This bracket carries the touchscreen and its covers on an instrument's 45° front. In mm: u from the middle, v up the slope, w outward; the origin lies 13.5 above the bench.

- Display: 450 g, back at w −10.5, M3 threads at u ±90, v 52 and 156. Its cable leaves the back at u −30, v 104.
- Bezel posts end at w −10.5, at u ±113, v 52 and 156. Cover posts end there too, at u ±128, v 68 and 140. Both take 2.9 mm screws from behind.
- Chassis walls: inner faces at u ±140.5; holes of 4.5 at v 80 and 150, w −28, reached from outside. Lower than 30 above the bench the walls slant inward.
- Load: a 20 N push on the screen.
- Dry indoor air.
- 3,000 a year.

Display, bezel and cover all end in one plane, so a single flat plate can hold them. I bend its sides back to meet the chassis walls. It is 1.5 mm galvanised steel, punched on a turret and bent, with no dies to pay for.

Twelve holes of 3.4 mm take the screws, four each for display, bezel and cover. A window of 120 × 70 mm lets the display's cable out. Beside it 124 − 70 = 54 mm of plate remain. With 20 N in the middle of a 281 mm span, the stress is 20 × 281 / 4 / (54 × 1.5² / 6) = 69 MPa, even without help from the display's own stiffness. Mild steel carries that.

The flanges are 27.5 mm deep and start at v 66, though the plate starts at v 42. Their lowest corner is then 33 mm above the bench and clears the slanting walls. Each flange has two M4 threads, formed as collars, for screws from outside.

The model, in OpenSCAD:

```openscad
// Screen bracket.

$fn = 96;
eps = 0.01;

T = 1.5;
COLLAR = 1.3;
SIDE = 142;
SCREEN_V = 104;
DISPLAY = [203, 146, 10.5];
BEZEL_BOSSES = [113, 52];
CAP_BOSSES = [128, 36];
DISPLAY_HOLES = [90, 52];
BRACKET_SPOTS = [for (v = [80, 150]) [SIDE, v, -28]];

x = SIDE - 1.5 * T;
w = -DISPLAY[2] - T / 2;
foot = -38;

// Four places around the middle of the screen.
module corners(spot) {
    for (side = [1, -1], end = [-1, 1])
        translate([side * spot[0], SCREEN_V + end * spot[1], 0])
            children();
}

// The four M4 threads' places on the flanges' outer faces, with z pointing inward.
module bracket_spots() {
    for (s = [1, -1], p = BRACKET_SPOTS)
        translate([s * (p[0] - T), p[1], p[2]])
            rotate([0, -s * 90, 0])
                children();
}

// Rectangle with two rounded upper corners.
module arch(half_width, bottom, top, r) {
    hull() {
        for (s = [1, -1])
            translate([s * (half_width - r), top - r])
                circle(r);
        translate([-half_width, bottom])
            square([2 * half_width, 1]);
    }
}

// Sheet along a middle line, with an inside radius of one thickness.
module bent(depth) {
    rotate([90, 0, 0])
        linear_extrude(depth)
            difference() {
                arch(x + T / 2, foot, w + T / 2, 2 * T);
                arch(x - T / 2, foot - eps, w - T / 2, T);
            }
}

// Rectangle centred on the screen, extruded up from z.
module pad(width, height, z, depth) {
    translate([-width / 2, SCREEN_V - height / 2, z])
        cube([width, height, depth]);
}

module bore(d, depth) {
    translate([0, 0, -eps])
        cylinder(d = d, h = depth + 2 * eps);
}

difference() {
    union() {
        translate([0, SCREEN_V + 62, 0])
            bent(100);
        pad(2 * x - 10, 124, w - T / 2, T);
        // Extruded and tapped holes in sheet, from its plain face.
        bracket_spots()
            cylinder(d = 4 + T, h = T + COLLAR);
    }

    pad(120, 70, w - T / 2 - eps, T + 2 * eps);

    for (spot = [BEZEL_BOSSES, CAP_BOSSES, DISPLAY_HOLES])
        corners(spot)
            translate([0, 0, w - T / 2])
                bore(3.4, T);

    bracket_spots()
        bore(4, T + COLLAR);
}
```
